- Root of one driven finger on a prosthetic hand: it stands still while the finger swings round it by 95 degrees. 200 a year.
- Datum: knuckle axis; x forward, z out of the back.
- Palm frame: an open slot 9.2 wide, floor at z -1.2, with room for 29.5 behind the axis; the frame's front edge, at x -11.5 at the nearest; two M2.5 threads, at x -21.3, y -1.5 and at x -26.5, y 1.5.
- Worm wheel: 5 wide, reaches 8 behind the axis, held still by a 3 mm spindle on the axis and a 2.5 × 8 dowel, centred, at (-5.8, 1.7).
- The finger's lugs: 9.9 apart, and 9.3 between the 7 mm flanges of their bushes. Before the axis the finger leaves a radius of 5.5.
- Cord, 1 mm: must wrap the knuckle at y 3.55 with its middle at radius 5, clear of the wheel. Its winch is held by an M3 screw at x -15.5, y 0.6.
- Cable, 1.6 mm: crosses at y -3.9, bent no tighter than 4.8.
- Load: 4.1 N m on the wheel.

Three things cross this knuckle within 9.9 mm: wheel, cord and cable. The part is a fork 9.1 mm wide with a 5.1 mm slot, which leaves two cheeks of 2 mm. Each does a second job.

One has a groove 1.1 mm wide round its edge, with its floor at radius 4.5, so the cord's middle runs at 5. The other is cut back 1.5 mm deep to radius 4.2. The cable slides there at 5.05 mm, and the 0.5 mm flange that remains keeps it off the teeth.

The dowel stands 6.04 mm from the axis and takes 4.1 N m / 6.04 mm = 679 N. It reaches 1.45 mm into each cheek, so the holes bear 94 MPa, which suits 7075 and rules out printed nylon.

Behind, a tang 5.7 mm thick lies in the frame's slot, with sunk screw heads and the winch's M3 thread. It is milled and anodised.

CAD program (CadQuery, mm):

```python
"""Knuckle base. A fork for the wheel, with a groove for the cord round one cheek and a rebate for the cable round the other, and a tang for the chassis's slot."""

import math
import cadquery as cq

CLEAR_M25 = 2.7
LEAD_IN = 0.3
WHEEL_W = 5
SPINDLE_D, LOCK_D, LOCK = 3, 2.5, (-5.8, 1.7)  # the spindle; the dowel that keeps the wheel from turning, and its place
BASE_W, BASE_R, BASE_L, BASE_FOOT, GUSSET_TO = 9.1, 5, 29.5, -1.2, -11
FORK_W, FORK_DEEP = WHEEL_W + 0.1, 8.6
BASE_SCREWS, BASE_SCREW_HEAD = ((-21.3, -1.5), (-26.5, 1.5)), (4.7, 2.8)
CORD_D = 1
LANE, CORD_GROOVE = (FORK_W + BASE_W) / 4, 1.1  # the cord runs in a groove round one cheek of the base
REBATE_R = 4.2
REBATE_W = 1.5
BASE_TOP = BASE_R - CORD_D / 2  # the groove's floor, level with the tang
TENSIONER = (-15.5, 0.6)  # a winch on the tang: each turn takes up 19 mm of cord, and the cord's pull tightens its screw


def side(y):
    """A workplane of x and z at this y; it extrudes toward -y."""
    return cq.Workplane("XZ", origin=(0, y, 0))


def polar(r, angle):
    return r * math.cos(math.radians(angle)), r * math.sin(math.radians(angle))


def around(y, r):
    """All that lies outside a rounded end of radius r, as a sketch at this y."""
    return (
        side(y)
        .rect(5 * BASE_L, 4 * BASE_R)
        .moveTo(-BASE_L, 0)
        .slot2D(2 * BASE_L + 2 * r, 2 * r)
    )


tang = (
    side(0)
    .polyline([(0, BASE_TOP), (-BASE_L, BASE_TOP), (-BASE_L, BASE_FOOT), (GUSSET_TO, BASE_FOOT), polar(BASE_R, 250)])
    .close()
    .extrude(BASE_W / 2, both=True)
)
fork = cq.Workplane("XY").box(2 * FORK_DEEP, FORK_W, 4 * BASE_R)
tensioner = cq.Workplane("XY").pushPoints([TENSIONER]).circle(1.5).extrude(2 * BASE_R, both=True)  # M3

base = (
    side(0)
    .circle(BASE_R)
    .extrude(BASE_W / 2, both=True)
    .union(tang)
    .cut(around(LANE, BASE_TOP).extrude(CORD_GROOVE / 2, both=True))
    .cut(around(REBATE_W - BASE_W / 2, REBATE_R).extrude(REBATE_W))
    .cut(fork)
    .cut(tensioner)
)
base = (
    base.copyWorkplane(cq.Workplane("XY", origin=(0, 0, BASE_TOP)))
    .pushPoints(BASE_SCREWS)
    .cboreHole(CLEAR_M25, *BASE_SCREW_HEAD)
)
for (x, z), d in (((0, 0), SPINDLE_D), (LOCK, LOCK_D)):
    base = (
        base.copyWorkplane(cq.Workplane("ZX", origin=(0, BASE_W / 2, 0)))
        .pushPoints([(z, x)])
        .cskHole(d, d + 2 * LEAD_IN, 90)
    )

result = base
```
